- Closes the rear of a small drive on a therapy machine, beside the patient's hand.
- Datum: the output axis z and the frame's middle plane; x runs along the tail, and the rear is −z.
- The frame's rear face is at z = −6: a disc 112 mm across, and a tail 56 mm wide, centred on y = 28, ending at x = 160.
- M3 threads in that face: radius 45.5 at 0°, 180° and 270°, and (150, 28). One more, at radius 45.5 and 90°, lies in the gear case at z = −16.
- Inside: electronics to z = −24 within 32 mm of the axis; a 32 mm motor along x at y = 34.5, ending at x = 116. The gear case, to z = −16, reaches 50 mm from the axis and, up to x = 35.5, also y = 47 (50.3 as far as z = −9).
- A 5 mm cable enters at 308°. It is already plugged in, and its boot needs an 8 mm hole in a flat wall 4 mm thick. A separate printed gate, 4 mm thick, fills the way from the boot to the rim; its V edges make it 7.6 mm wide at the faces and 10 mm midway.
- Knocks and disinfectant. 150 a year.

Since the cable is plugged in before the drive is closed, the cover must slide on over it. The boot's hole therefore opens to the rim through a V-sided notch, in a flat pad 4 mm thick. The gate shuts the notch flush behind the boot, and the V keeps it from falling in or out. Powder printing in PA12 makes this pad, the inner posts and the curved shell in one piece, without a mould. Smoothed and painted, it can be wiped.

The shape is a cup, 107 mm across, with a tail 50 mm wide, so the frame's edge stands 2.5 to 3 mm proud and takes the knocks. Walls are 2 mm. The cup's floor leaves 4 mm behind the electronics, and the tail 3.5 mm behind the motor. The gear case comes nearest: its edge at y = 47 clears the tail's rounded inside by only 0.3 mm, about what a print may be out. That edge needs a 0.5 mm chamfer, which doubles the gap. Beyond the motor the tail steps down to a solid tip, which takes the end screw.

Posts carry the other four screws' pull straight to their seats, so the thin shell is not bent. The post at 90° is shorter, as it stands on the gear case. All heads are sunk.

The part in CadQuery (millimetres):

```python
"""Wrist rear cover."""

import math
import cadquery as cq

BOOT_DROP = 12.5
BOOT_WALL = 4
BOOT_NECK = 8
GATE_EDGE = 1.2
BAND_R, BAND_T, TAIL_Y, TAIL_LENGTH = 56, 12, 28, 160
CUP_R, CUP_FACE, CUP_WALL, TAIL_HALF, TAIL_FACE, TAIL_STEP, TIP_FACE = 53.5, 30, 2, 25, 21.5, 141, 14
RIM_R = 45.5
TIP_SCREW_X = 150
BOOT_ANGLE = 308
CASE_HALF = 16


def polar(r, angle, z=0):
    return cq.Vector(r * math.cos(math.radians(angle)), r * math.sin(math.radians(angle)), z)


def boot_seat(body, place):
    """A flat pad through a curved wall. Its notch is open to the rim, along the place's own x, so that the cover slides on over a finished lead and its boot."""
    half = BOOT_NECK / 2
    edge = [(half, 0), (half + GATE_EDGE, -BOOT_WALL / 2), (half, -BOOT_WALL)]
    notch = (
        cq.Workplane(cq.Plane(place.origin, place.yDir, place.xDir))
        .polyline([*edge, *[(-y, z) for y, z in edge[::-1]]])
        .close()
        .extrude(BOOT_DROP + 1)
    )
    return (
        body.union(cq.Workplane(place).circle(6.5).extrude(-BOOT_WALL))
        .union(cq.Workplane(place).center(BOOT_DROP / 2, 0).rect(BOOT_DROP, 13).extrude(-BOOT_WALL))
        .cut(cq.Workplane(place).circle(BOOT_NECK / 2).extrude(-BOOT_WALL - 1))
        .cut(notch)
    )


HALF_BAND = BAND_T / 2
RIM_POINTS = [polar(RIM_R, a) for a in (0, 90, 180, 270)]
FRAME_RIM_POINTS, CASE_RIM_POINT = RIM_POINTS[:1] + RIM_POINTS[2:], RIM_POINTS[1]  # the screw at 90 degrees goes into the gear case
TIP_POINT = (TIP_SCREW_X, TAIL_Y)
TAIL_END = TAIL_LENGTH - TAIL_Y
BOOT_SEAT = cq.Plane(polar(CUP_R, BOOT_ANGLE, -HALF_BAND - BOOT_DROP), (0, 0, 1), polar(1, BOOT_ANGLE))


def cover_body(wall):
    """A cup and its tail, or the room inside them."""
    low = HALF_BAND - (1 if wall else 0)
    width = 2 * (TAIL_HALF - wall)
    tail = (
        cq.Workplane("XY", origin=(TAIL_END / 2 + 8, TAIL_Y, low))
        .slot2D(TAIL_END - 16 + width, width)
        .extrude(TAIL_FACE - wall - low)
        .faces(">Z")
        .edges()
        .fillet(14 - wall)
    )
    if wall:
        points = [(TAIL_STEP - 3, 30), (TAIL_STEP - 3, 0), (170, 0), (170, 30)]
    else:
        points = [(TAIL_STEP - 3, 27), (TAIL_STEP + 2, TIP_FACE), (170, TIP_FACE), (170, 27)]
    step = cq.Workplane("XZ").polyline(points).close().extrude(2 * BAND_R, both=True)
    if not wall:
        step = step.edges("<Z").edges("<X").fillet(3)
    cup = (
        cq.Workplane("XZ")
        .polyline([(0, low), (CUP_R - wall, low), (CUP_R - 1.5 - wall, CUP_FACE - wall), (0, CUP_FACE - wall)])
        .close()
        .revolve(360, (0, 0), (0, 1))
        .faces(">Z")
        .edges()
        .fillet(5 - wall)
    )
    return cup.union(tail.cut(step))


RIM_SEAT = CUP_FACE - 4
TIP_SEAT = TIP_FACE - 3
DIMPLE = 1.8


def cover():
    shell = cover_body(0).cut(cover_body(CUP_WALL))
    for points, foot in ((FRAME_RIM_POINTS, HALF_BAND), ([CASE_RIM_POINT], CASE_HALF)):
        shell = shell.union(
            cq.Workplane("XY", origin=(0, 0, foot)).pushPoints(points).circle(3.7).extrude(RIM_SEAT - foot)
        )
    shell = shell.union(
        cq.Workplane("XY", origin=(0, 0, RIM_SEAT - 2)).pushPoints(RIM_POINTS).circle(4.6).extrude(4.5)
    )
    shell = (
        shell.copyWorkplane(cq.Workplane("XY", origin=(0, 0, CUP_FACE)))
        .pushPoints(RIM_POINTS)
        .cboreHole(3.4, 6.4, CUP_FACE - RIM_SEAT, CUP_FACE)
        .pushPoints([TIP_POINT])
        .cboreHole(3.4, 6.4, CUP_FACE - TIP_SEAT, CUP_FACE)
    )
    for p in RIM_POINTS:
        dimple = cq.Solid.makeCone(
            3.2 + DIMPLE, 3.2, DIMPLE, cq.Vector(p.x, p.y, CUP_FACE), cq.Vector(0, 0, -1)
        )
        shell = shell.cut(cq.Workplane(obj=dimple))
    return shell


result = boot_seat(cover().mirror("XY"), BOOT_SEAT)
```
